- Fills the gap between a caulking gun's cast body and the turning frame in front of it, and keeps a spring washer centred.
- Measured forward from the body's flat front face, which is 45 mm across: the frame's rear wall, of painted steel, begins at 3.5 mm.
- A fixed 24 mm shoulder runs through the middle.
- The washer, waved from 0.5 mm sheet, is 27 mm inside, 35 mm outside and 1.5 mm high as fitted. It must press on the frame's wall with 130 N.
- The frame turns by hand and may rub on this part, but must not be jammed by it.
- Rain and sealant; 100,000 a year.

This part rubs on painted steel and stays wet, so I mould it in acetal, which slides well and doesn't rust.

It covers the body's 45 mm face and is 3.15 mm thick. That leaves 0.35 mm to the frame: enough to turn freely, little enough to limit how far the frame can tip.

The washer lies in a recess 1.15 mm deep. It therefore stands 0.35 mm proud at its fitted height of 1.5 mm and reaches the frame. The recess is 37 mm across, 1 mm clear of the washer all round, so that the 0.7 mm radius in its corner doesn't lift a centred washer. One that slips more than 0.3 mm sideways can ride up the radius, by 0.7 mm at most. That still leaves 0.8 mm of height for its 0.5 mm sheet, so it doesn't jam the frame. Two millimetres of plastic remain beneath.

The 24.4 mm bore centres the spacer on the shoulder. The outer edge tapers by 1° to leave the mould.

CAD program (FreeCAD, mm):

```python
"""Spacer."""

import math

import FreeCAD as App
import Part
from FreeCAD import Vector

FLANGE_X = -3.5
FLANGE_D = 45
BUSH_SHOULDER = 24
SWIVEL_HOLE = BUSH_SHOULDER + 0.4
WAVE_D = 35
WAVE_T = 1.5
SWIVEL_PLAY = 0.35  # between spacer and the frame's rear wall, which the wave washer takes up
SPACER_T, SPACER_RECESS = -FLANGE_X - SWIVEL_PLAY, WAVE_T - SWIVEL_PLAY

floor_z = SPACER_T - SPACER_RECESS

spacer = Part.makeCone(
    FLANGE_D / 2, FLANGE_D / 2 - SPACER_T * math.tan(math.radians(1)), SPACER_T
)
hole = Part.makeCylinder(SWIVEL_HOLE / 2, SPACER_T + 2, Vector(0, 0, -1))
recess = Part.makeCylinder((WAVE_D + 2) / 2, SPACER_T, Vector(0, 0, floor_z))

# outer edge of the recess floor
floor_edges = [e for e in recess.Edges if e.BoundBox.ZMax < floor_z + 0.01]
recess = recess.makeFillet(0.7, floor_edges)

spacer = spacer.cut(recess).cut(hole)

result = spacer
Part.show(result)
```
